On a small quadcopter the battery cell slides into a cradle from behind, by hand. Something in the cradle's roof has to press on it, so that it stays put in flight and still comes out without tools.

Datum: the cell's top face, below the middle of the roof pocket.

- Pocket: 12.0 mm wide and 9.6 mm long, open below. Its ceiling is 2.35 mm up at the middle and rises 3° toward the tail. Lips 1.2 mm deep close its front and rear.
- Cell: 11.5 mm wide with edges rounded by 1.2 mm; 6.8 g; wrapped in a soft pouch that must not be dented. It swells by up to 0.5 mm.
- Holding force: at least 5 N along the slide, yet easy to overcome by hand.
- The piece stays in its pocket when the cell is drawn out.
- 20,000 a year.

A soft pouch that swells needs a spring with a large, gentle face. EVA foam does this in one flat piece, cut on a steel-rule die.

The pad is 12.4 x 10 mm, 0.2 mm larger than its pocket on every side, so the walls and lips pinch it. An adhesive back helps to keep it there as the cell is drawn out. Its corners are rounded by 1 mm.

It is 3 mm thick in a gap of 2.35 mm, so the cell squeezes it by 0.65 mm, about a fifth. Some 90 mm² bears on the flat of the cell. At about 0.067 MPa that presses with 6 N, and I expect the cell to slide at about the same force. This needs testing with real cells. With 0.5 mm of swelling the squeeze rises to 1.15 mm, or 38 %, which the foam still takes.

The sloping ceiling lifts the pad's rear edge by about 0.26 mm, so an entering cell catches less on it.

CAD program (build123d, mm):

```python
"""Cell pad, drawn flat and unsqueezed.

The origin is the middle of the face that meets the cell; in the pocket it lies 0.65 mm below the datum.
z points up to the adhesive face, y to the tail.
"""

from build123d import *

CELL_PAD = (12.4, 10, 3)
FOAM_CORNER = 1


def foam_pad(width, length, thickness):
    """EVA foam, self-adhesive on one face"""
    with BuildPart() as part:
        with BuildSketch():
            RectangleRounded(width, length, FOAM_CORNER)
        extrude(amount=thickness)
    return part.part


result = foam_pad(*CELL_PAD)
```
